A removable cover over a drone's electronics needs sealing against spray. Its rim is 2 mm thick and is held 2 mm above a flat aluminium plate. With x = 0 on the centre line, the rim's outer line runs from x = 177, y = −333 to (278, −232), then to (278, −145), and is the same on the left; straight runs join the two sides at front and back.

At the front, a separate seal already fills the middle 85 mm. On each side a fixing block stands on the plate, from x = 261 to 276 and 44 mm long, centred on y = −187. The plate ends at x = 282 and y = −336. The cover comes off often, and the seal should stay behind on the plate. Twenty sets a year.

A 2 mm gap under a thin rim suits soft foam, with closed cells so that spray doesn't soak through. I take 3 mm EPDM sheet, which the rim squeezes by a third, enough to take up an uneven edge without pushing the cover up hard.

The strip follows the rim and is 8 mm wide, 2 mm outside its outer line and 6 mm inside. The rim therefore still lands on foam if the cover sits a little off, and the strip stays on the plate.

It is open for 85 mm at the front, where the other seal takes over. Beside each fixing block the inner part is cut away with 0.3 mm to spare at each end. The 4 mm that remains still lies under the whole rim and keeps the gasket in one piece.

Laser cutting gives the shape from flat sheet without a tool, and the gasket is glued to the plate.

CAD program (CadQuery, mm):

```python
"""Cover gasket."""

import math
import cadquery as cq

SIDES = (-1, 1)
SLIP = 0.3


def tan(angle):
    return math.tan(math.radians(angle))


END_RISE = 46
FORK = 50
CHEEK = 8
ROOT_W = FORK + 2 * CHEEK
SKIN = 2
DRAFT = 4
NOSE_Y = -333
NOSE_X = 177
COVER_X = 278
COVER_CORNER_Y = -232
COVER_BACK = -145
ROOT_NOTCH = (ROOT_W + 8, END_RISE + 2)  # width at the top, and height, of the opening in the cover's front that the other seal fills
RIM_GASKET = 3
RIM_GASKET_W = 8
RIM_GASKET_OUT = 2
ARCH_SQUEEZE = 2
CLEAT_L = 44
CLEAT_W = 15
CLEATS = [(COVER_X - SKIN, -187)]


def mirrored(half):
    return half + [(-u, v) for u, v in reversed(half)]


ARCH_SEAL_HALF = ROOT_NOTCH[0] / 2 + ARCH_SQUEEZE + (ROOT_NOTCH[1] + ARCH_SQUEEZE) * tan(DRAFT)


def rim_gasket(rim, gaps):
    """A strip of foam under a rim, less the gaps that it leaves for the other seal and the fixing blocks (cleats)"""
    outer = cq.Workplane("XY").polyline(rim).close().offset2D(RIM_GASKET_OUT).extrude(RIM_GASKET)
    inner = cq.Workplane("XY").polyline(rim).close().offset2D(RIM_GASKET_OUT - RIM_GASKET_W).extrude(RIM_GASKET)
    part = outer.cut(inner)
    for gap in gaps:
        part = part.cut(gap)
    return part


rim = mirrored([(NOSE_X, NOSE_Y), (COVER_X, COVER_CORNER_Y), (COVER_X, COVER_BACK)])

arch_gap = cq.Workplane("XY").center(0, NOSE_Y).rect(2 * ARCH_SEAL_HALF, 20).extrude(RIM_GASKET)

cleat_feet = (
    cq.Workplane("XY")
    .pushPoints([(s * (x - CLEAT_W / 2), y) for x, y in CLEATS for s in SIDES])
    .rect(CLEAT_W, CLEAT_L + 2 * SLIP)
    .extrude(RIM_GASKET)
)

result = rim_gasket(rim, [arch_gap, cleat_feet])
```
